This part shuts a vacuum valve on a flat seat, 100 mm inside and 118 outside, and carries a 100 x 4 mm O-ring that seals at 105 mm and needs 20 to 28% squeeze. On one axis, up from the seat, it meets a bellows cuff (110 mm outside, 106.4 mm inside, four 0.16 mm plies) at 8.5 mm, a spring (79 mm outside, 62 mm inside) at 9 mm, a 21 mm stem at 11.5 mm and a 36 mm stop sleeve at 13.5 mm, with air inside the bellows. The spring gives 1.62 kN shut, gas adds up to 1.73 kN, and the stem pulls with up to 5.8 kN through 38 mm, a million times; we need 1,500 a year, removable through a 130 mm opening, for mildly reactive gas from 1e-8 mbar to 2 bar at 80 °C, leaking at most 1e-9 mbar l/s.

The ring must stay in place on a moving part, so it sits in a dovetail groove. With its lips rounded at 0.3 mm, the mouth is about 3.7 mm wide and holds the 4 mm cord. The groove is 3.1 mm deep, so metal contact stops the squeeze at about 22%. Two 1 mm holes, one each side of the ring, vent the corners behind it.

The disc is turned from 316L. At 115 mm it covers the groove and passes the 130 mm opening.

The stem stands in a blind socket 2 mm deep and is welded on the air side. Solid metal lies below it, so that weld needn't be vacuum-tight. Face and groove are turned afterwards, true to the stem.

The bellows' plies total only 0.64 mm, so it is welded to a 1 mm lip undercut by 3 mm, which draws away little heat. A 0.5 mm step centres the cuff, and a 60 mm boss centres the spring.

The model, in OpenSCAD:

```openscad
// Disc. Its face and dovetail groove are turned true to the stem, once that is welded in on the air side.

$fn = 360;
eps = 0.01;

EDGE = 0.5;  // chamfer on machined edges
WELD_PLAY = 0.2;  // on the diameter of a weld socket
SOCKET_DEPTH = 2;
DISC_D = 115;
DISC_RIM_T = 6;
// thin weld lip for the bellows
LIP_T = 1;
LIP_GAP = 1.5;
LIP_DEPTH = 3;
// a step on the lip centres the bellows' cuff
CUFF_BORE = 106.4;
CUFF_PILOT_H = 0.5;
DISC_T = DISC_RIM_T + LIP_GAP + LIP_T;
DISC_RING = [100, 4];
SEAL_D = DISC_RING[0] + DISC_RING[1] + 1;  // the ring is stretched onto its groove's inner flank
DOVETAIL_W = 6.8;
DOVETAIL_DEPTH = 3.1;
DOVETAIL_ANGLE = 60;
DOVETAIL_ROUND = 0.3;
GROOVE_VENT_D = 1;
SPRING_BOSS_D = 60;
SPRING_BOSS_H = 5;
DISC_H = DISC_T + SPRING_BOSS_H;
BELLOWS_D = 110;
FOOT_D = 21;
GROOVE_VENTS = [[0, (SEAL_D + DOVETAIL_W) / 2], [0, -(SEAL_D - DOVETAIL_W) / 2]];

root = BELLOWS_D - 2 * LIP_DEPTH;
socket = FOOT_D + WELD_PLAY;
pilot = CUFF_BORE - WELD_PLAY;
mouth = DOVETAIL_W - 2 * DOVETAIL_DEPTH / tan(DOVETAIL_ANGLE);
step = DISC_T + CUFF_PILOT_H;

// Points on an arc about c, from angle a to angle b
function arc(c, r, a, b, n = 12) =
    [for (i = [0:n]) c + r * [cos(a + (b - a) * i / n), sin(a + (b - a) * i / n)]];

module body_section() {
    polygon([
        [0, 0],
        [DISC_D / 2 - EDGE, 0],
        [DISC_D / 2, EDGE],
        [DISC_D / 2, DISC_RIM_T - 2 * EDGE],
        [DISC_D / 2 - 2 * EDGE, DISC_RIM_T],
        [root / 2, DISC_RIM_T],
        [root / 2, DISC_T - LIP_T],
        [BELLOWS_D / 2, DISC_T - LIP_T],
        [BELLOWS_D / 2, DISC_T],
        [pilot / 2, DISC_T],
        [pilot / 2, step],
        [SPRING_BOSS_D / 2, step],
        [SPRING_BOSS_D / 2, DISC_H - EDGE],
        [SPRING_BOSS_D / 2 - EDGE, DISC_H],
        [socket / 2, DISC_H],
        [socket / 2, DISC_H - SOCKET_DEPTH],
        [0, DISC_H - SOCKET_DEPTH]
    ]);
}

// Dovetail centred on x = 0, with rounded lips and rounded floor corners
module dovetail_section() {
    r = DOVETAIL_ROUND;
    setback = r / tan(DOVETAIL_ANGLE / 2);
    flank = concat(
        [[mouth / 2 + setback, -eps]],
        arc([mouth / 2 + setback, r], r, 270, 90 + DOVETAIL_ANGLE),
        arc([DOVETAIL_W / 2 - setback, DOVETAIL_DEPTH - r], r, DOVETAIL_ANGLE - 90, 90)
    );
    polygon(concat(
        flank,
        [for (i = [len(flank) - 1:-1:0]) [-flank[i][0], flank[i][1]]]
    ));
}

difference() {
    rotate_extrude()
        difference() {
            body_section();
            translate([SEAL_D / 2, 0]) dovetail_section();
        }
    for (p = GROOVE_VENTS)  // one into each corner behind the ring
        translate([p[0], p[1], -eps])
            cylinder(d = GROOVE_VENT_D, h = DOVETAIL_DEPTH - DOVETAIL_ROUND + eps, $fn = 96);
}
```
